A water cannon's pan swivel sits on a cast pedestal. The collar joins them and lets the swivel be set to its heading. Heights are from the pedestal's top.

- Pedestal: M96 x 2 male thread from −12 to −40, plain nose below 92 mm diameter above it. At −23 a keyway, 6.1 mm wide and 5 mm deep. Shoulder at −44; a 9 mm lock ring jams the collar from below.
- Swivel housing, face at 0: 133 mm across, 110 mm bore, first bearing at +6. Of six places on a 121 mm circle, five have M6 threads, one a 6 mm dowel.
- An 89 mm retaining ring turns inside, below the bearing.
- Seal leakage leaves by the housing's 3 mm hole at +3. Seen from above, this hole lies 147° clockwise of the dowel; at the swivel's right heading the keyway lies 36° clockwise of the dowel.
- Loads: 6 kN lift at 12 bar proof; in use 4 kN, 173 N m tipping and 58 N m about the axis.
- 100 a year, outdoors.

Everything is round about one axis, so I turn it from 6061-T6, 134 mm across and 30 mm high. With the lock ring it takes 39 of the 44 mm above the shoulder. Its 18 mm of thread carries the 6 kN at about 2 MPa of shear.

A 109.9 mm pilot rises 6 mm into the housing, centres it and backs the bearing's outer ring. Its 101 mm bore clears the turning ring. A 3 mm hole through the pilot lets leakage out below the bearing.

Five M6 screws go up from below, in counterbores that leave 12 mm under each head. With no screw in the sixth place, their centre lies 12.1 mm off the axis, and a screw beside the gap is the worst: 800 N from the lift, 311 N from its offset and 1,385 N from the tipping make 2.5 kN, about 124 MPa. A dowel hole fills the sixth place.

At −23 a radial M6 thread takes a set screw that enters the keyway. At 58 N m it carries about 1.3 kN, so the thread can't unwind when the cannon pans.

CAD program (FreeCAD, mm):

```python
"""Pedestal collar."""

import FreeCAD as App
import Part
from FreeCAD import Vector

FORE = Vector(1, 0, 0)
LEFT = Vector(0, 1, 0)
UP = Vector(0, 0, 1)
CLEAR = {3: 3.4, 4: 4.5, 5: 5.5, 6: 6.6, 8: 9, 10: 11}  # ISO 273 medium
PEDESTAL_THREAD = 96
COLLAR_H = 30
RETURN_SLOPE, WORM_SLOPE = 57, 21
FLANGE_D = 134
FLANGE_T = 12
FLANGE_PCD = 121
SWIVEL_BORE = 110
WEEP_D, WEEP_Z, WEEP_ANGLE = 3, 3, 159  # a leak runs out between seals and bearing
SWIVEL_PILOT = SWIVEL_BORE - 0.1
SWIVEL_BEARINGS_Z = (6, 44)
SWIVEL_DOWEL = RETURN_SLOPE - WORM_SLOPE - 90


def turn(angle):
    return App.Rotation(UP, angle)


def circle_of(pcd, count, start=0):
    return [turn(start + 360 * k / count).multVec(FORE * (pcd / 2)) for k in range(count)]


def half_section(points):
    """The section of a round piece through corners (diameter, z) or (diameter, z, chamfer)."""
    flat = [Vector(p[0] / 2, 0, p[1]) for p in points]
    rim = []
    for k, here in enumerate(flat):
        edge = sum(points[k][2:])
        if edge:
            back = (flat[k - 1] - here).normalize()
            on = (flat[(k + 1) % len(flat)] - here).normalize()
            rim += [here + back * edge, here + on * edge]
        else:
            rim.append(here)
    return Part.Face(Part.makePolygon(rim + [rim[0]]))


def drilled(d, depth, point=0.18):
    """A blind hole with the drill's point, going down from z = 0."""
    section = half_section([(0, 0), (d, 0), (d, -depth), (0, -depth - point * d)])
    return section.revolve(Vector(0, 0, 0), UP, 360)


def reamed(d, depth, point=0.18):
    bore = Part.makeCylinder(d / 2, depth, Vector(0, 0, -depth))
    return drilled(d - 0.2, depth + 0.6, point).fuse(bore).removeSplitter()


def flange_screws(dowel=0):
    """Five of six places round a monitor flange; the sixth holds the dowel."""
    return circle_of(FLANGE_PCD, 6, dowel)[1:]


WEEP_OUT = turn(WEEP_ANGLE).multVec(FORE)
WEEP = WEEP_OUT * (SWIVEL_BORE / 2) + UP * WEEP_Z
LOCK_Z = -23
COLLAR_LOCK = Vector(0, -FLANGE_D / 2, LOCK_Z)

pilot = SWIVEL_BEARINGS_Z[0]
collar = half_section([(PEDESTAL_THREAD, -COLLAR_H), (FLANGE_D, -COLLAR_H, 1), (FLANGE_D, 0, 0.5), (SWIVEL_PILOT, 0),
                       (SWIVEL_PILOT, pilot, 0.6), (101, pilot), (101, 0), (92, 0), (92, -8), (97, -8), (97, -12),
                       (PEDESTAL_THREAD, -12)]).revolve(Vector(0, 0, 0), UP, 360)
for at in flange_screws(SWIVEL_DOWEL):
    base = at - UP * COLLAR_H
    collar = collar.cut(Part.makeCylinder(10.5 / 2, COLLAR_H - FLANGE_T, base))
    collar = collar.cut(Part.makeCylinder(CLEAR[6] / 2, COLLAR_H + 1, base))
for at in circle_of(FLANGE_PCD, 1, SWIVEL_DOWEL):
    collar = collar.cut(reamed(6, 8).translated(at))
collar = collar.cut(Part.makeCylinder(6 / 2, 22, COLLAR_LOCK, LEFT))
collar = collar.cut(Part.makeCylinder(WEEP_D / 2, 6, WEEP, WEEP_OUT * -1))

result = collar
Part.show(result)
```
